- Keeps pool water off two charging pins whenever the vacuum isn't on its charger. The owner takes it off and puts it back by hand, without tools.
- It closes a raised well, 19.8 mm long, 10.8 mm wide and 4.5 mm high, with walls 1.5 mm thick. One end is round, the other square with 2 mm corners.
- Datum: centre of the well, at its foot; Y runs along it, the square end toward +Y.
- The pins' tips stay 0.5 mm below the rim.
- A domed lid lies 7.4 mm above the foot at the well's centre and 6.6 mm at its outer edge, and a sliding switch comes within 7 mm of the well's centre line on one side.
- Chlorinated water, 5 to 35 °C, up to 30 kPa.
- 40,000 a year.

A soft cap that stretches over the well needs no catch. Silicone keeps its grip through many removals in chlorinated water, and it is pressed in a simple mould.

The inside follows the well's outline but is 0.25 mm smaller all round, so it grips the outer wall. It is 4 mm deep: the roof rests on the well's rim, and the cap's edge stays 0.5 mm above the foot. Outside pressure pushes the roof onto the rim.

The roof is 1.5 mm thick. That puts the cap's top 6 mm above the foot, under the lid. The walls are thinner, 1.25 mm, because of the switch. The cap is 12.8 mm wide as moulded, and the well stretches it to about 13.3 mm, which leaves about 0.35 mm to the switch. Walls as thick as the roof would leave only about 0.1 mm, and moulded silicone varies by more: the cap could rub on the switch or keep it from the end of its travel.

A tab 6 mm wide and 1.3 mm thick reaches about 5.5 mm past the square end, to peel the cap off with a fingertip. The mould parts through this tab. One end round and one square means the cap fits one way only.

CAD program (FreeCAD, mm):

```python
"""Charging cap. Its open edge at z = 0, which is 0.5 mm above the well's foot. It grips the outside of the well."""

import math

import FreeCAD as App
import Part
from FreeCAD import Vector

CHARGE_PITCH = 9
WELL_R = 5.4
WELL_H = 4.5
WELL_T = 1.5


def well_face(r):
    """The charging well: one end is round and one square, so the plug goes in one way only."""
    y = CHARGE_PITCH / 2
    top = y + r
    c = r - WELL_R + WELL_T + 0.5  # corner radius of the square end
    m = c * (1 - math.sqrt(0.5))
    edges = [
        Part.Arc(Vector(-r, -y, 0), Vector(0, -y - r, 0), Vector(r, -y, 0)).toShape(),
        Part.LineSegment(Vector(r, -y, 0), Vector(r, top - c, 0)).toShape(),
        Part.Arc(Vector(r, top - c, 0), Vector(r - m, top - m, 0), Vector(r - c, top, 0)).toShape(),
        Part.LineSegment(Vector(r - c, top, 0), Vector(c - r, top, 0)).toShape(),
        Part.Arc(Vector(c - r, top, 0), Vector(m - r, top - m, 0), Vector(-r, top - c, 0)).toShape(),
        Part.LineSegment(Vector(-r, top - c, 0), Vector(-r, -y, 0)).toShape(),
    ]
    return Part.Face(Part.Wire(edges))


# stretched over the well, it clears the switch by 0.35
cap = well_face(WELL_R + 1.0).extrude(Vector(0, 0, WELL_H + 1))

tab = Part.makeBox(6, 9, 1.3, Vector(-3, CHARGE_PITCH / 2 + WELL_R + 2 - 4.5, WELL_H - 0.3))
tab = tab.makeFillet(2, [e for e in tab.Edges if e.BoundBox.ZLength > 1])
cap = cap.fuse(tab).removeSplitter()

cap = cap.cut(well_face(WELL_R - 0.25).extrude(Vector(0, 0, WELL_H - 0.5)))

result = cap
Part.show(result)
```
